A servo rotor running at 4,500 rpm is balanced by drilling metal away at both ends. This part provides that metal and holds the stack of sheets together endwise.

- Shaft seat: 36.05 across; the part is pressed on and must stay put.
- At the front it rests against a shaft collar 42 across.
- The stack beside it is 112 long; its key ends 1 mm short of each end.
- Magnets lie on the stack from 36.5 mm off the axis outward. Nothing magnetic may cover their ends.
- Endwise room: 6 mm at the front, between the collar and the stack; at the rear the seat runs 7 mm past the stack.
- One is fitted at each end, so 2,400 a year.

Balancing works best with metal far from the axis, but steel over the magnets' ends would give their field a short way round. So the disc is 72 mm across, which stops 0.5 mm inside the magnets.

Six millimetres of thickness leaves enough to drill into without breaking through to the sheets. The bore is 36 mm, pressed onto 36.05. The key stops short of the disc, so it needs no keyway and stays a plain ring that is in balance itself.

A ring like this is a short job on a bar lathe, and 11SMnPb30 cuts cleanly there and under the balancing drill. All edges have 0.5 mm chamfers. They lead the disc onto the shaft, and since both faces are alike it can't be fitted the wrong way round.

The part in CadQuery (millimetres):

```python
"""Balancing disc."""

import cadquery as cq

CORE_BORE = 36
DISC_D = 72
DISC_T = 6

DISC_OUTSIDE = [(DISC_D / 2 - 0.5, 0), (DISC_D / 2, 0.5), (DISC_D / 2, DISC_T - 0.5), (DISC_D / 2 - 0.5, DISC_T)]
DISC_BORE = [(CORE_BORE / 2 + 0.5, DISC_T), (CORE_BORE / 2, DISC_T - 0.5), (CORE_BORE / 2, 0.5), (CORE_BORE / 2 + 0.5, 0)]

disc = (
    cq.Workplane("XZ")
    .polyline(DISC_OUTSIDE + DISC_BORE)
    .close()
    .revolve(360, (0, 0, 0), (0, 1, 0))
)

result = disc
```
